The hub carries 6 N m, and 10 N m at peak, from a gearhead to the crank pin above it. Heights count from the gearhead's mounting face.

- Gearhead shaft: 14 mm, ending at 35; a 17 mm shoulder at 4; a 5 x 5 x 16 key centred at 25, standing 2 mm out of the shaft.
- Crank pin: 14 mm shank, 22 mm long, with the underside of its 24 mm collar at 62; the same key centred at 51, on the same side.
- A fixed cover with a 31 mm hole surrounds the hub between 9 and 20.
- On the side away from the keys, a battery cage that turns with the crank comes within 18 mm of the axis.

The crank's weight rests on the hub. Nothing may creep or rattle when the motion reverses. One off, indoors.

A plain sleeve does this job. It stands on the gearhead's shoulder at 4 and carries the pin's collar at 62, so it is 58 mm long. One 14 mm H7 bore, cut in the same chucking as the seating face, keeps shaft and pin in line.

A single 5 mm keyway is broached from end to end and serves both keys. At 10 N m a key pushes with 10 / 0.007 = 1430 N. Over 11 mm of straight flank and 2 mm of height that is 65 MPa, which 6061-T6 bears easily, so steel would only add mass.

The outside is 30 mm: 0.5 mm clear of the cover, and 3 mm clear of the cage. It leaves 5.7 mm of wall behind the keyway for an M4 thread over each key, at 25 and 51. Set screws there press on the keys and take out the play when the crank reverses.

The model, in OpenSCAD:

```openscad
// Drive hub.

$fn = 96;

CRANK_RISE = 66;  // from the gearhead's mounting face to the underside of the crank
LEAD = 0.5;  // lead-in chamfer
KEY_W = 5;
KEY_RISE = 2.3;
GEAR_SHAFT = 14;
GEAR_COLLAR_Z = 4;
GEAR_KEY_Z = 25;
HUB_D = 30;  // the gearhead's two output bearings alone carry it: in use they bear under 5 N m of tilt, of the 14 usual for size 60
DRIVE_COLLAR_T = 4;
DRIVE_SHANK_L = 22;
HUB_TOP = CRANK_RISE - DRIVE_COLLAR_T;
DRIVE_KEY_Z = HUB_TOP - DRIVE_SHANK_L / 2;
eps = 0.01;

// A round sleeve from z = bottom to z = top, chamfered at both ends, inside and out.
module sleeve(outer, inner, bottom, top) {
    ro = outer / 2;
    ri = inner / 2;
    rotate_extrude()
        polygon([
            [ri + LEAD, bottom],
            [ro - LEAD, bottom],
            [ro, bottom + LEAD],
            [ro, top - LEAD],
            [ro - LEAD, top],
            [ri + LEAD, top],
            [ri, top - LEAD],
            [ri, bottom + LEAD]
        ]);
}

// A hole down from the origin.
module bore(diameter, depth) {
    translate([0, 0, -depth])
        cylinder(d = diameter, h = depth + eps);
}

// The open keyway on a hub's -x side.
module keyway(shaft, length) {
    depth = shaft / 2 + KEY_RISE;
    translate([-depth, -KEY_W / 2, -length])
        cube([depth, KEY_W, 2 * length]);
}

difference() {
    sleeve(HUB_D, GEAR_SHAFT, GEAR_COLLAR_Z, HUB_TOP);
    keyway(GEAR_SHAFT, CRANK_RISE);
    for (z = [GEAR_KEY_Z, DRIVE_KEY_Z])
        translate([-HUB_D / 2, 0, z])
            rotate([0, -90, 0])
                bore(4, HUB_D / 2);  // a set screw over each key
}
```
